- Closes the underside of a robot arm's upper link and comes off downward for service.
- Datum: shoulder axis, x toward the elbow, y to the right seen from above with x ahead; heights from the arm's underside.
- Side covers: inner faces at y ±21.2.
- Shoulder end: it must drop past a round body of radius 55.5. Elbow end: keep outside radius 23 about x 238.
- Two posts with M3 threads face down at x 111 and 203, y 0, height 3.8.
- A motor, 35 square, hangs to height 2.0 about x 87. A pinion hangs to 2.6 at x 132.5. Its belt runs on to the elbow, with its lower edge at 3.6; at x 203 the belt's two runs leave y -11.0 to 7.7 free.
- A hexagon, 10 across flats, hangs to 0.2 at x 146.5, y 3.2.
- The arm's beam has edges at height 5, about 1.5 wide, near y ±19.4.
- Only fingers press on it; nothing may stand out below.
- 30,000 a year, indoors.

With the motor at 2.0 mm, the plate can be no more than a thin skin. I make it 1.8 mm thick, in ABS, and 42 mm wide, which leaves 0.2 mm to each side cover.

Its ends are arcs. One has a radius of 55.7 mm, so the floor drops straight past the body; the other clears the elbow's circle by 0.5 mm. The hexagon hangs lower than the plate's top, so it gets a round opening with 0.5 mm round its corners.

A long skin this thin would give under a finger. Two ribs, 1.2 mm thick, stand along its edges and end 0.4 mm under the beam, which then backs them up.

Each post meets a cup 3.8 mm high. A recess 2 mm deep takes the screw's head, and 1.8 mm of plastic remains under it. The cups are moulded with the ribs, all on the inner side.

The model, in CadQuery:

```python
"""Upper arm floor. It runs from the body to the forearm's heel, and drops off when the elbow is opened.

The origin lies on the shoulder's axis, 90 below the arm's underside, and the elbow lies toward -x; y is as in the brief."""

import math
import cadquery as cq

COVER = 1.8  # arm mouldings
DRAFT = 1
GAP = 0.2  # between mouldings
UPPER_ARM = 238
CLEAR = 3.4
RECESS_D = 6.6  # takes the head of an M3 or ST2.9 screw
BOWL_R = 55.5
BELT_PITCH = 2
BELT_BACK = 0.38
PINION_TEETH = 16
WHEEL_TEETH = 48
ELBOW_BELT = 280
ELBOW_ROLLER = (12.5, -3.7)
THROW = 1.6
ECCENTRIC_TURN = 18
ECCENTRIC_HEX = (10, 2.2)
ROLLER_BEARING = (8, 12, 3.5, 0, 0, 9.2)
ARM_Z = 90
ARM_R = 23
TURRET_R = 53.6
BEAM_RIB_Z = 95
ARM_FLOOR_SCREWS = [(-111, 0), (-203, 0)]  # the outer one stands between the elbow belt's runs, where they have parted
FLOOR_CUP_H, FLOOR_RECESS = 3.8, 2


def pitch_radius(teeth):
    return teeth * BELT_PITCH / (2 * math.pi)


def belt_legs(driven, centres, roller=None):
    """A belt, clockwise from its pinion: the heading and length of each run, and the centre, radius and wrap of what it then meets."""
    wheels = [((0, 0), pitch_radius(PINION_TEETH)), ((centres, 0), pitch_radius(driven))]
    if roller:
        wheels.append((roller, -ROLLER_BEARING[1] / 2 - BELT_BACK))  # it bends the belt the other way
    runs = []
    for (a, r1), (b, r2) in zip(wheels, wheels[1:] + wheels[:1]):
        lean = math.asin((r2 - r1) / math.dist(a, b))
        runs.append((math.atan2(b[1] - a[1], b[0] - a[0]) + lean, math.dist(a, b) * math.cos(lean), b, r2))
    return [(heading, run, centre, radius, (heading - after[0]) * radius % (2 * math.pi * abs(radius)))
            for (heading, run, centre, radius), after in zip(runs, runs[1:] + runs[:1])]


def belt_centres(length, driven, roller=None):
    """The distance from the pinion to the driven pulley at which a belt of that length is taut."""
    centres = length / 2
    for _ in range(40):
        centres += (length - sum(run + wrap for _, run, _, _, wrap in belt_legs(driven, centres, roller))) / 2
    return centres


def polar(radius, angle):
    return radius * math.cos(math.radians(angle)), radius * math.sin(math.radians(angle))


def slope(angle):
    return math.tan(math.radians(angle))


ELBOW_STAGE = belt_centres(ELBOW_BELT, WHEEL_TEETH, ELBOW_ROLLER)
COUNTER_X = ELBOW_STAGE - UPPER_ARM
ELBOW_POST = (cq.Vector(COUNTER_X, 0) - cq.Vector(*ELBOW_ROLLER) - cq.Vector(*polar(THROW, ECCENTRIC_TURN))).toTuple()[:2]


def peg(d, root_z, tip_z, angle=DRAFT):
    """A boss or a core pin, d across at its tip and wider toward its root."""
    root_r = d / 2 + abs(tip_z - root_z) * slope(angle)
    return (
        cq.Workplane("XZ")
        .polyline([(0, root_z), (root_r, root_z), (d / 2, tip_z), (0, tip_z)])
        .close()
        .revolve(360, (0, 0, 0), (0, 1, 0))
    )


def rod(d, z0, z1):
    return peg(d, z0, z1, 0)


def floor_cup(z):
    """A cup on a floor whose underside is at z, and the hole that takes a screw and its head."""
    hole = peg(RECESS_D, z, z + FLOOR_RECESS).union(rod(CLEAR, z, z + FLOOR_CUP_H))
    return peg(RECESS_D + 3, z + 1, z + FLOOR_CUP_H), hole


half, start, end = ARM_R - COVER - GAP, -TURRET_R - 1.5, 15 - UPPER_ARM
top = ARM_Z + COVER
cup, hole = floor_cup(ARM_Z)

openings = (
    cq.Workplane("XY", origin=(0, 0, ARM_Z))
    .circle(BOWL_R + GAP)
    .moveTo(-UPPER_ARM, 0)
    .circle(ARM_R + 0.5)
    .moveTo(*ELBOW_POST)
    .circle(ECCENTRIC_HEX[0] / math.sqrt(3) + 0.5)
    .extrude(COVER)
)
floor = (
    cq.Workplane("XY", origin=(0, 0, ARM_Z))
    .moveTo(end / 2, 0)
    .rect(-end, 2 * half)
    .extrude(COVER)
    .cut(openings)
)

for side in (1, -1):
    rib = (
        cq.Workplane("XY", origin=((start + end + 1) / 2, side * (half - 1), top))
        .rect(start - end - 1, 1.2)
        .extrude(BEAM_RIB_Z - 0.4 - top, taper=DRAFT)
    )
    floor = floor.union(rib)

# the ribs' roots are rounded at their ends and inner sides
floor = (
    floor.edges("|X or |Y")
    .edges(cq.selectors.BoxSelector((end + 0.5, 0.7 - half, top - 0.1), (start + 0.5, half - 0.7, top + 0.1)))
    .fillet(0.3)
)

for x, y in ARM_FLOOR_SCREWS:
    floor = (
        floor.union(cup.translate((x, y, 0)))
        .edges(cq.selectors.BoxSelector((x - 1, y - 1, top - 0.1), (x + 1, y + 1, top + 0.1)))
        .fillet(0.3)
        .cut(hole.translate((x, y, 0)))
    )

result = floor
```
